Three small servo motors sit inside the elbow of a robot arm, and this cover closes the opening behind them. The cast housing ends in a flat rim about 8 mm wide, 208 mm across and 160 mm high, with its upper corners cut off by 25 mm; with y and z measured from the forearm's axis it spans y −90 to 118 and z −58 to 102, and has M6 threads at (−70, 82), (98, 82), (−78, −46) and (106, −46). Motor cables bow up to 7 mm out of the opening, fitters remove the cover to reach the motors, it meets dust, knocks and wash water to IP67, and the yearly need is 1,500.

A flat plate would press on the cables, so the cover is a shallow dish, 17 mm deep outside and 12.5 mm inside. That leaves more than 5 mm behind the cables' bow.

It is sand-cast in A356 with a 4.5 mm back and sides of 5 to 6 mm, and up to 10 mm at the two upper bevels, which stand up to knocks. The sides slope inwards, so it draws from the sand, and the rear edge is rounded to 4 mm.

The joint face is milled flat for a gasket. Four posts run through the dish to the screws, so tightening loads solid metal and not the thin back. The screws clamp 8 mm of post, and their heads lie in 9 mm deep counterbores. All four heads are below the surface, where nothing catches on them. The upper two decide the slope of the bevelled corners. If these sloped inwards by 20°, about as much as the top does, the counterbores would break out through them, and the 10 mm cap heads would stand up to 1.5 mm out of the slope. So the rear edge of both bevels lies 5.5 mm further out: that puts about 2 mm of wall round these counterbores and still leaves over 4° of draft.

CAD program (FreeCAD, mm):

```python
"""Motor cover."""

import math
import FreeCAD as App
import Part
from FreeCAD import Vector

HOUSE_RIGHT = -90
HOUSE_LEFT = 118
HOUSE_FLOOR = -58
HOUSE_TOP = 102
HOUSE_CHAMFER = 25
MOTOR_3_Y = 15
COVER_SCREWS = [(-70, 82), (98, 82), (-78, -46), (106, -46)]


def outline(corners, x, z=0):
    """A wire at x through corners (y, z) or (y, z, radius), raised by z."""
    points = [Vector(x, c[0], c[1] + z) for c in corners]
    bends = []
    for i, corner in enumerate(corners):
        p = points[i]
        if len(corner) == 2:
            bends.append([p])
            continue
        radius = corner[2]
        a = (points[i - 1] - p).normalize()
        b = (points[(i + 1) % len(points)] - p).normalize()
        half = a.getAngle(b) / 2
        reach = radius / math.tan(half)
        middle = p + (a + b).normalize() * (radius / math.sin(half) - radius)
        bends.append([p + a * reach, middle, p + b * reach])
    edges = []
    for bend, following in zip(bends, bends[1:] + bends[:1]):
        if len(bend) == 3:
            edges.append(Part.Arc(*bend).toShape())
        edges.append(Part.makeLine(bend[-1], following[0]))
    return Part.Wire(edges)


def house_outline(x, z=0, inset=0, bevel_out=0):
    """The housing's section, with draft from its parting at y = 15. bevel_out moves the upper bevels outwards."""
    right, left, floor, top = HOUSE_RIGHT + inset, HOUSE_LEFT - inset, HOUSE_FLOOR + inset, HOUSE_TOP - inset
    cut = HOUSE_CHAMFER - 0.6 * inset - bevel_out * math.sqrt(2)
    return outline([(right, floor + 2, 10), (MOTOR_3_Y, floor), (left, floor + 2, 10), (left, top - 2 - cut, 8),
                    (left - cut, top - 2, 8), (MOTOR_3_Y, top), (right + cut, top - 2, 8), (right, top - 2 - cut, 8)], x, z)


COVER_DEPTH, COVER_WALL, COVER_SEAT = 17, 4.5, 8
COVER_BEVEL = 5.5  # how far the rear edge of the upper bevels moves outwards, for a wall round the screw heads


def motor_cover_skin():
    """Its joint face is x = 0."""
    skin = Part.makeLoft([house_outline(2), house_outline(-COVER_DEPTH, -3, 5, COVER_BEVEL)], True, True)
    rear = [e for e in skin.Edges if abs(e.CenterOfMass.x + COVER_DEPTH) < 0.01]
    return skin.makeFillet(4, rear)


def motor_cover_room():
    room = Part.makeLoft([house_outline(2.5, 0, COVER_WALL + 1),
                          house_outline(COVER_WALL - COVER_DEPTH, -2, COVER_WALL + 5)], True, True)
    bosses = [Part.makeCone(8, 10, COVER_DEPTH, Vector(3, y, z), Vector(-1, 0, 0)) for y, z in COVER_SCREWS]
    return max(room.cut(bosses).Solids, key=lambda s: s.Volume)


cover = motor_cover_skin().cut(motor_cover_room())

# joint face
cover = cover.cut(Part.makeBox(2.5, 250, 200, Vector(0, -111, -78)))

# screw heads
cover = cover.cut([Part.makeCylinder(11 / 2, COVER_DEPTH - COVER_SEAT, Vector(-COVER_DEPTH, y, z), Vector(1, 0, 0))
                   for y, z in COVER_SCREWS])

# screws
cover = cover.cut([Part.makeCylinder(6.6 / 2, COVER_SEAT + 2, Vector(0, y, z), Vector(-1, 0, 0))
                   for y, z in COVER_SCREWS])

result = cover.removeSplitter()
Part.show(result)
```
